- This piece closes the piston seal of one pipette channel and fixes that channel in the head. Eight stand side by side at 9 mm pitch. Heights run up from its lower end.
- At 0 it meets the tip holder and covers a 4.1 mm recess with a rubber seal, 1.4 mm in bore. A 1.0 mm piston runs through on the axis.
- A sleeve with an M6 x 0.75 thread joins it to the tip holder and must stop at 5.4 mm.
- The head's two shells close round it. Their floor is at 10.9 mm and a shelf with a 5.4 mm hole at 14.2 mm. Under the shelf an O-ring 5 x 1.5 is to be squeezed to 1.25 mm.
- Ridges 6.50 mm across at 9.9 mm and 4.85 mm at 21.8 mm should bite by 0.08 mm.
- Ribs between the channels leave each about 8 mm. The piston bar comes down to 26 mm.
- Fitting a tip pushes up with up to 15 N. Five autoclave cycles at 121 °C; 40,000 a year.

The retainer has to clamp a seal below and locate the whole channel above, so thread, flange and stem are moulded as one piece. PVDF stands the autoclave.

- **Lower end:** the hole is 1.3 mm for the first 2.5 mm. That clears the piston by 0.15 mm on each side and still backs the rubber right up to its 1.4 mm bore. Above, it opens to 2.7 mm and then 3.1 mm, so only a short tip of the mould's pin is thin.
- **Shoulder:** the body steps from 6 to 6.5 mm at 5.4 mm, and the sleeve is tightened against it.
- **Flange:** it fills the height from the floor to 12.95 mm, which leaves the O-ring its 1.25 mm. It is 7.6 mm wide, so the ribs keep it from turning. It is 8.2 mm deep, too long to go in crosswise, so the gated end never lies against a rib.
- **Stem:** it runs to 23.5 mm, past the upper ridge. Two grips 11.9 mm apart hold the channel upright, and 2.5 mm remains below the bar.

The model, in CadQuery:

```python
"""Retainer. The sleeve is screwed up to its shoulder."""

import cadquery as cq

HOLDER_L = 31
SLEEVE_L = 11.4
SLEEVE_AT = 25
UNION = 6
RETAINER_L, RETAINER_D, RETAINER_STEM, RETAINER_W, RETAINER_FLANGE = 23.5, 6.5, 5, 7.6, (10.9, 12.95)
RETAINER_DEPTH = 8.2  # too long to go in crosswise, so the flange's gated end never lies against a rib
RETAINER_THREAD = SLEEVE_AT + SLEEVE_L - HOLDER_L


def turned(*points):
    """A profile of (r, z) points, revolved about Z."""
    return cq.Workplane("XZ").polyline(points).close().revolve(360, (0, 0, 0), (0, 1, 0))


(low, high), r, stem = RETAINER_FLANGE, RETAINER_D / 2, RETAINER_STEM / 2
flange = (
    cq.Workplane("XY", origin=(0, 0, low))
    .box(RETAINER_W, RETAINER_DEPTH, high - low, centered=(True, True, False))
    .edges("|Z")
    .fillet(0.6)
)
retainer = (
    turned((0, 0), (UNION / 2, 0), (UNION / 2, RETAINER_THREAD), (r, RETAINER_THREAD), (r + 0.05, low), (stem + 0.05, high), (stem - 0.05, RETAINER_L), (0, RETAINER_L))
    .union(flange)
    .cut(turned((0, 0), (0.65, 0), (0.65, 2.5), (1.35, 4), (1.55, RETAINER_L), (0, RETAINER_L)))
)

result = retainer
```
